This frame carries a robot's head parts on its nodding drive. Datum: the nod axis (Y), X forward, Z up.

- Drive output at Y 22, facing +Y: six M3 on 20 mm, two 2.5 mm dowels. The screws are reached from the side, under a snap-in cap with a 33 mm skirt; the other side has the same cap.
- Sensor plane: origin X 33, Z 139, sloping 21 degrees down to the front; u forward, v sideways. A sensor plate lies 23 mm above it, on M3 threads at u −26 and 24, v ±40. From that plate a lidar 65 mm square hangs down through the plane and must see out all round. Its cable leaves at the rear and goes down through the plane.
- Rim, at the rear: M3 screws from below at u −64, v ±22, 15 mm above the plane.
- The same rim, beside the face: M3 threads at X 101, Y ±62, Z 70.
- Visor: stands on the sensor plate, held by M3 screws from below at u 8, v ±39. Their driver passes through the sensor plane.
- Head mass about 1.2 kg; peak torque 12 N m.
- Room: Y ±90.
- 300 a year.

The lidar has to look out through the head, so this is an open skeleton: two side frames with large windows, joined by a 3 mm deck on the sensor plane. The lidar still doesn't see quite all round: level with its dome, each rear strut hides about 18 degrees and each front one 7, 50 of 360 in all. The deck needs its struts, so with the lidar inside the head the brief's view all round can't be had. The lead engineer must choose: accept the gaps, and have the robot turn its neck by 20 degrees to see what they hide, or change the brief and put the lidar on top of the head. The deck has a 67 mm square opening for the lidar. Behind it a slot for the cable runs out to the rear, so only a strip 8.5 mm wide in front joins the two sides. At the deck's own 3 mm it is too weak: until the sensor plate is on, 5 N sideways at the far hub, 143 mm below, bends it with 56 MPa, and the resin bears about 50. So a bar thickens the strip upward to 10 mm, which brings this down to 5 MPa. The bar runs right out to the side frames; if it stopped beside the opening, the 3 mm deck there would have to take the whole bend. Posts, windows and hubs face many ways, and a mould would need several slides; at 300 a year I print it in resin and paint it black.

The side frames are 7 mm thick. Only one side has a drive. There a tube of 37 mm, bored to 33, reaches in to a 4 mm floor on the output. At 12 N m its 2 mm wall sees about 3 MPa in shear. With bare screw heads the floor's joint is too weak: to hold 12 N m by friction (0.2) at a radius of 10 mm, each of the six screws must pull with 1 kN, which is 68 MPa under its 5.5 mm head. If the joint slips, the dowels press with 110 MPa, and the resin bears about 50. So a steel disc 32 mm across and 2 mm thick, with the same six holes, lies under the heads. It spreads the load to about 26 MPa. The screws are M3x12, which reach 6 mm into the output. One dowel has a round hole and the other a slot, so the print's error can't jam them.

Threads in resin would wear, so brass inserts are bonded into 4.1 mm holes. That bond is a weak spot too, and is to be tested by pulling.

CAD program (FreeCAD, mm):

```python
"""Head frame. Two open sides on the neck hubs, joined by the deck that the lidar hangs through."""

import math

import FreeCAD as App
import Part
from FreeCAD import Vector

DOWEL_TRAVEL = 0.5  # each way, of a dowel in its slot
CLEAR = {3: 3.4}
SERVO_STEP = 6.5  # from the output face to the mounting face
SERVO_OUTPUT = (20, 6, 3)  # bolt circle, count, thread
SERVO_DOWEL = 2.5
CHEEK_IN = 15.5
X, Y, Z = Vector(1, 0, 0), Vector(0, 1, 0), Vector(0, 0, 1)
WALL = 2
SEAM = 0.4
WAYS = {"x": X, "y": Y, "z": Z}
CENTRE = ((0, 0),)


def spot(axis, level, u, v):
    """The point (u, v) of a sketch across that axis: (y, z), (x, z) or (x, y)."""
    return Vector(*{"x": (level, u, v), "y": (u, level, v), "z": (u, v, level)}[axis])


def across(axis, level):
    turn = {"x": App.Rotation(Vector(1, 1, 1), 120), "y": App.Rotation(X, 90), "z": App.Rotation()}[axis]
    return App.Placement(WAYS[axis] * level, turn)


def polar(radius, angle):
    return radius * math.cos(math.radians(angle)), radius * math.sin(math.radians(angle))


def circle_of(pattern):
    """The spots of a bolt circle; the direction 0 falls midway between two."""
    return [polar(pattern[0] / 2, 360 * (k + 0.5) / pattern[1]) for k in range(pattern[1])]


def grid(us, vs):
    return [(u, v) for u in us for v in vs]


def both(*values):
    return [way * value for value in values for way in (1, -1)]


def outline(*corners):
    """A polygon through corners (u, v), rounded where a corner has a radius (u, v, r)."""
    points, runs = [Vector(c[0], c[1], 0) for c in corners], []
    for k, (corner, point) in enumerate(zip(corners, points)):
        r = corner[2] if len(corner) > 2 else 0
        if not r:
            runs.append((point,))
            continue
        a = (points[k - 1] - point).normalize()
        b = (points[(k + 1) % len(points)] - point).normalize()
        half = a.getAngle(b) / 2
        runs.append((point + a * (r / math.tan(half)),
                     point + (a + b).normalize() * (r / math.sin(half) - r),
                     point + b * (r / math.tan(half))))
    return closed(runs)


def closed(runs):
    """The face within points and three-point arcs, joined by straight lines."""
    edges = []
    for run, following in zip(runs, runs[1:] + runs[:1]):
        if len(run) == 3:
            edges.append(Part.Arc(*run).toShape())
        if (run[-1] - following[0]).Length > 1e-6:
            edges.append(Part.LineSegment(run[-1], following[0]).toShape())
    return Part.Face(Part.Wire(edges))


def oblong(u0, u1, v0, v1, r=0):
    return outline((u0, v0, r), (u1, v0, r), (u1, v1, r), (u0, v1, r))


def dowel_slot(d, at):
    """For the second dowel of a pair that lies along v."""
    reach = d / 2 + DOWEL_TRAVEL
    return oblong(at[0] - d / 2, at[0] + d / 2, at[1] - reach, at[1] + reach, d / 2)


def prism(sketch, axis, start, end):
    """Extrudes a sketch along an axis from start to end."""
    return sketch.transformed(across(axis, start).toMatrix()).extrude(WAYS[axis] * (end - start))


def posts(d, axis, start, end, spots=CENTRE):
    """Round posts, or the holes for them, from start to end."""
    return [Part.makeCylinder(d / 2, abs(end - start), spot(axis, start, *s), WAYS[axis] * (end - start)) for s in spots]


def output_dowels():
    """Two, between the screws and to one side, so that a link fits one way only."""
    circle, count, _ = SERVO_OUTPUT
    return [polar(circle / 2, angle) for angle in both(360 / count)]


def spline(points, start, end):
    """The smooth cubic through points at parameters 0, 1, 2..., with the given tangents at its ends."""
    last = len(points) - 1
    factors, rests = [0.0], [start]
    for i in range(1, last):
        f = 1 / (4 - factors[-1])
        rests.append(((points[i + 1] - points[i - 1]) * 3 - rests[-1]) * f)
        factors.append(f)
    tangents = [end]
    for i in range(last - 1, -1, -1):
        tangents = [rests[i] - tangents[0] * factors[i]] + tangents
    after = [p + t * (1 / 3) for p, t in zip(points, tangents)]
    ahead = [p - t * (1 / 3) for p, t in zip(points, tangents)]
    poles = [points[0], after[0], *[after[i] * 2 - ahead[i + 1] for i in range(1, last)], ahead[-1], points[-1]]
    curve = Part.BSplineCurve()
    curve.buildFromPolesMultsKnots(poles, [4] + [1] * (last - 1) + [4], [float(k) for k in range(last + 1)], False, 3)
    return curve.toShape()


def section(z, back, front, half, n, mid):
    """The outline across Z at z: back to front along X, widest at mid. n, of the front: 2 an ellipse, 3 full, 6 nearly square."""
    edges = []
    for high, power in ((front - mid, n), (back - mid, 2.3)):
        turns = [k * math.pi / 400 for k in range(401)]
        rise = [abs(math.sin(t)) ** (2 / power) if 0 < k < 400 else 0 for k, t in enumerate(turns)]
        fine = [Vector(mid + high * r, -half * math.copysign(abs(math.cos(t)) ** (2 / power), math.cos(t)), z) for t, r in zip(turns, rise)]
        run = [0.0]
        for a, b in zip(fine, fine[1:]):
            run.append(run[-1] + (b - a).Length)
        points = [fine[0]]
        for k in range(1, 12):
            s = run[-1] * k / 12
            i = sum(r <= s for r in run) - 1
            points.append(fine[i] + (fine[i + 1] - fine[i]) * ((s - run[i]) / (run[i + 1] - run[i])))
        points.append(fine[-1])
        way = X * math.copysign(run[-1] / 12, high)
        edges.append(spline(points, way, way * -1))
    return Part.Wire(edges)


def even(rows):
    """Rows at even steps, on curves that pass through the given ones and never overshoot them: a loft through uneven sections bulges."""
    steps = [math.hypot(b[0] - a[0], max(abs(v - u) for u, v in zip(a[1:4], b[1:4]))) for a, b in zip(rows, rows[1:])]
    rates = [[(v - u) / h for u, v in zip(a, b)] for a, b, h in zip(rows, rows[1:], steps)]
    slopes = [rates[0], *([2 * p * q / (p + q) if p * q > 0 else 0 for p, q in zip(a, b)] for a, b in zip(rates, rates[1:])), rates[-1]]
    out, count = [], min(max(round(sum(steps) / 15), 20), 40)
    for i in range(count):
        s, k = i * sum(steps) / (count - 1), 0
        while k < len(steps) - 1 and s > steps[k]:
            s, k = s - steps[k], k + 1
        t, h = s / steps[k], steps[k]
        out.append([(1 + 2 * t) * (1 - t) ** 2 * a + t * (1 - t) ** 2 * h * p + t * t * (3 - 2 * t) * b + t * t * (t - 1) * h * q
                    for a, b, p, q in zip(rows[k], rows[k + 1], slopes[k], slopes[k + 1])])
    return out


SERVO_FACE = CHEEK_IN + SERVO_STEP
SKIN = [  # z, back, front, half, n, mid
    (-42, 20, 82, 16, 2.6, 60), (-35, -10, 92, 31, 3, 60), (-20, -45, 101, 47, 3.4, 60), (5, -70, 112, 61, 3.6, 60), (45, -85, 125, 77, 3.6, 60), (90, -90, 134, 87, 3.6, 60), (128, -90, 137, 88, 3.4, 57),
    (155, -82, 128, 84, 3, 48), (178, -58, 109, 72, 2.7, 38), (194, -34, 89, 58, 2.5, 33), (206, -10, 66, 39, 2.3, 29), (211, 7, 49, 22, 2.3, 28), (212.5, 19, 37, 9, 2.3, 28)]
WELL_BORE = 6.2
INSERT_HOLE = 4.1
RIM_LINE = [(-70, 187), (0, 167, 200), (60, 141, 100), (101, 112, 50), (101, 30, 150), (73, -27, 100), (52, -60)]
HEAD_WINDOW = [(-17, 155, 20), (-17, 50, 60), (20, 14, 30), (55, 0, 40), (81, 0, 6), (93, 60, 100), (90, 110, 36)]
HEAD_BACK = [(-31, 0), (-42, 215)]
DECK = App.Placement(Vector(33, 0, 139), App.Rotation(Y, 21))
CARRIER_Z = 23
RIM_Z = 15
CARRIER_SCREWS = grid((-26, 24), both(40))
VISOR_SCREWS = grid([8], both(39))
RIM_SCREWS = grid([-64], both(22))
EAR_Y, EAR_BORE, EAR_CATCH = 58, 33, 10
TEMPLE_X, TEMPLE_SCREWS = 101, grid(both(62), [70])


def skin(wall=0):
    """The outer body of the head; with wall the room inside it, which runs past its ends."""
    rows = SKIN
    if wall:
        rows = [*SKIN[1:-3], (SKIN[-3][0] - wall, *SKIN[-3][1:])]
        inset = []
        for k, r in enumerate(rows):
            a, b = rows[max(k - 1, 0)], rows[min(k + 1, len(rows) - 1)]
            back, front, half = [wall * math.hypot(1, (b[i] - a[i]) / (b[0] - a[0])) for i in (1, 2, 3)]
            inset.append((r[0], r[1] + back, r[2] - front, r[3] - half, *r[4:]))
        rows = [(inset[0][0] - 1, *inset[0][1:]), *inset[1:-1], (inset[-1][0] + 1, *inset[-1][1:])]
    return Part.makeLoft([section(*r) for r in even(rows)], True, False, False, 8)


def before(line, gap):
    """All that lies above and in front of a line on the head's side."""
    return outline(*[(x + gap, z + gap * (z > 100), *r) for x, z, *r in line], (170, -60), (170, 240), (line[0][0], 240))


def head_back():
    return outline(*HEAD_BACK, (-120, 215), (-120, 0))


def deck_prism(sketch, start, end):
    return prism(sketch, "z", start, end).transformed(DECK.toMatrix())


def deck_posts(d, start, end, spots):
    return [post.transformed(DECK.toMatrix()) for post in posts(d, "z", start, end, spots)]


frame = skin()
frame = frame.cut(skin(7).cut(deck_prism(oblong(-120, 42, -100, 100), 0, 3)))
sides = [before(RIM_LINE, -SEAM / 2), head_back(), outline(*HEAD_WINDOW),
         outline((-120, 5), (0, 5), (22, -16), (120, -22), (120, -70), (-120, -70))]
for side in sides:
    frame = frame.cut(prism(side, "y", -100, 100))

for way in (1, -1):
    ear = Part.makeCylinder(29, EAR_Y - 2 - 42, Y * (way * 42), Y * way)
    ear = ear.fuse(Part.makeCone(29, 27, 2, Y * (way * (EAR_Y - 2)), Y * way))
    frame = frame.fuse(ear).cut(posts(50, "y", way * EAR_Y, way * 90))

frame = frame.fuse(posts(37, "y", SERVO_FACE, 42))
frame = frame.fuse(deck_posts(8, 3, CARRIER_Z, CARRIER_SCREWS) + deck_posts(10, 3, RIM_Z, RIM_SCREWS))
frame = frame.fuse(deck_prism(oblong(32, 42, -82, 82), 3, 10))  # bar on the narrow strip in front of the lidar, from side to side

# Where the rim is screwed to the frame, beside the face
lugs = [oblong(*sorted((y - math.copysign(4, y), math.copysign(77, y))), z - 5, z + 5, 1) for y, z in TEMPLE_SCREWS]
frame = frame.fuse([prism(lug, "x", TEMPLE_X, TEMPLE_X - 8) for lug in lugs]).removeSplitter()
frame = frame.cut(posts(INSERT_HOLE, "x", TEMPLE_X, TEMPLE_X - 8, TEMPLE_SCREWS))

for way, end in ((1, SERVO_FACE + 4), (-1, -42)):
    frame = frame.cut(posts(EAR_BORE, "y", way * EAR_Y, end))
    frame = frame.cut(posts(EAR_BORE + 2, "y", way * (EAR_Y - EAR_CATCH), way * (EAR_Y - EAR_CATCH - 3)))
frame = frame.cut(posts(CLEAR[3], "y", SERVO_FACE, 42, circle_of(SERVO_OUTPUT)))  # the heads bear on a steel disc, 32 x 2
frame = frame.cut(posts(SERVO_DOWEL + 0.1, "y", SERVO_FACE, 42, output_dowels()[:1]))
frame = frame.cut(prism(dowel_slot(SERVO_DOWEL + 0.1, output_dowels()[1]), "y", SERVO_FACE, 42))

for hole in (oblong(-33.5, 33.5, -33.5, 33.5, 6), oblong(-90, -30, -10, 10)):
    frame = frame.cut(deck_prism(hole, -1, 11))
frame = frame.cut(deck_posts(INSERT_HOLE, CARRIER_Z, CARRIER_Z - 6, CARRIER_SCREWS))
frame = frame.cut(deck_posts(7, -1, 4, VISOR_SCREWS))
frame = frame.cut(deck_posts(CLEAR[3], -1, RIM_Z, RIM_SCREWS))
frame = frame.cut(deck_posts(WELL_BORE, -1, RIM_Z - WALL, RIM_SCREWS))

result = frame.removeSplitter()
Part.show(result)
```
